The right side of a feeder's housing carries everything that an operator or fitter connects or presses. This panel closes that side and holds those fittings.

- Opening: 460 mm wide, 390 mm high, between an upper and a lower slotted rail. The rails' slots run 20 mm inside the frame's outer plane and take M5 nuts.
- Nothing may stand outside that plane. The tallest fitting, a stop button, stands 39 mm proud of its panel.
- An electrical unit inside begins 57 mm behind the plane. Seen from outside, it stands right of the opening's middle, and its top is 124 mm below that middle. The stop button reaches 47 mm behind its panel, so it must pass beside or above the unit.
- Fittings: stop button (22 mm thread), reset button, two cable sockets and an air elbow (16 mm threads), and an air regulator with two M4 threads 18 mm apart.
- The regulator's outlet faces the elbow, with a short hose between them.
- The stop button is struck by hand, 100 N.
- 20 a year.

The face must lie between 39 and 55.5 mm behind the frame's plane, as the sheet takes 1.5 mm of the room before the electrical unit. I put it at 39 mm, so the stop button ends level with the frame.

The panel is 1.5 mm DC01 steel, cut by laser and bent twice. Flanges 32 mm deep run outward at top and bottom; the lower one lies on its rail, the upper one against three shims under its rail. Three 5.5 mm holes in each flange, 19 mm from the face, meet the rails' slots. The flanges also stiffen the sheet against a blow on the button.

Measured from the panel's middle, the stop button sits 110 mm up, with the reset button beside it. Both sockets sit 140 mm down, so their cables hang clear of the buttons. Regulator and elbow share one level, 30 mm down and 100 mm apart, which keeps their hose straight. The holes for buttons, sockets and elbow are 0.4 mm over thread size. Powder coating finishes it.

The panel is 389 mm high over the flanges. At 390 mm, the same as the opening, it would not go in, as about 0.08 mm of coating on each flange makes that 390.16 mm. Coated, it is 389.16 mm high and stands on the lower rail with 0.84 mm free above it. A slotted steel shim, 20 mm square and 0.8 mm thick, fills that gap at each of the three upper screws. Without the shims, the screws would bend the upper flange out and bow the face, which would push the stop button over 1 mm outside the frame.

The part in FreeCAD (millimetres):

```python
"""Service panel. The origin is the middle of its outer face, x points outward and z up; the frame's outer plane is x = 39."""

import FreeCAD as App
import Part
from FreeCAD import Vector

CLEARANCE = {3: 3.4, 4: 4.5, 5: 5.5, 6: 6.6, 8: 9}
FACES = {"+X": (1, 0, 0), "-X": (-1, 0, 0), "+Y": (0, 1, 0), "-Y": (0, -1, 0), "+Z": (0, 0, 1), "-Z": (0, 0, -1)}


def grid(us, vs):
    return [(u, v) for u in us for v in vs]


def both(size, about=0):
    return (about - size, about + size)


def bores(face, level, points, d, depth):
    """Holes in the face that looks toward `face` and lies at `level`; points give the other two coordinates, in x, y, z order."""
    k = "XYZ".index(face[1])
    return [Part.makeCylinder(d / 2, depth, Vector(*p[:k], level, *p[k:]), -Vector(*FACES[face])) for p in points]


def clear(face, level, points, m, depth):
    return bores(face, level, points, CLEARANCE[m], depth)


CABINET = 540
CABINET_H = 470
PROFILE = 40
INNER = CABINET / 2 - PROFILE
FRAME_AT = (CABINET - PROFILE) / 2
OPENING = (2 * INNER, CABINET_H - 2 * PROFILE)
PANEL, PANEL_T = (OPENING[0] - 1, OPENING[1] - 1), 1.5  # goes into the opening when coated; shims fill the gap at the upper screws
SERVICE_FACE, SERVICE_FLANGE, SERVICE_R = 231, 32, 1.5  # the right panel is set back so that its fittings stay inside the frame
SERVICE_SCREWS = (-170, 0, 170)
STOP_AT, RESET_AT, HOST_AT, INTERLOCK_AT = (-160, 110), (-100, 110), (-160, -140), (-100, -140)  # y, and z from the middle
REGULATOR_AT = (70, -30)  # outside, where its shut-off, knob, gauge and drain are at hand
AIR_AT = (-30, REGULATOR_AT[1])
STOP_D, BULKHEAD_D, REGULATOR_SCREWS = 22, 16, 9
SERVICE_HOLES = bores("+X", 0, [STOP_AT], STOP_D + 0.4, PANEL_T) + bores("+X", 0, [RESET_AT, HOST_AT, INTERLOCK_AT, AIR_AT], BULKHEAD_D + 0.4, PANEL_T)
REGULATOR_HOLES = clear("-X", -PANEL_T, grid(both(REGULATOR_SCREWS, REGULATOR_AT[0]), [REGULATOR_AT[1]]), 4, PANEL_T)
SERVICE_FLANGE_HOLES = [h for face, z in (("+Z", PANEL_T - PANEL[1] / 2), ("-Z", PANEL[1] / 2 - PANEL_T))
                        for h in clear(face, z, grid([FRAME_AT - SERVICE_FACE], SERVICE_SCREWS), 5, PANEL_T)]


def bends(shape, x):
    """The corner edges that run the whole width of the panel at x."""
    return [e for e in shape.Edges if abs(e.Length - PANEL[0]) < 1e-6 and abs(e.CenterOfMass.x - x) < 1e-6]


top, inner, tip, r = PANEL[1] / 2, PANEL[1] / 2 - PANEL_T, SERVICE_FLANGE - PANEL_T, SERVICE_R
section = [(tip, top), (-PANEL_T, top), (-PANEL_T, -top), (tip, -top), (tip, -inner), (0, -inner), (0, inner), (tip, inner)]
profile = Part.makePolygon([Vector(x, PANEL[0] / 2, z) for x, z in section + section[:1]])
panel = Part.Face(profile).extrude(Vector(0, -PANEL[0], 0))
panel = panel.makeFillet(r + PANEL_T, bends(panel, -PANEL_T))
panel = panel.makeFillet(r, bends(panel, 0))
panel = panel.cut(SERVICE_HOLES + REGULATOR_HOLES + SERVICE_FLANGE_HOLES)

result = panel
Part.show(result)
```
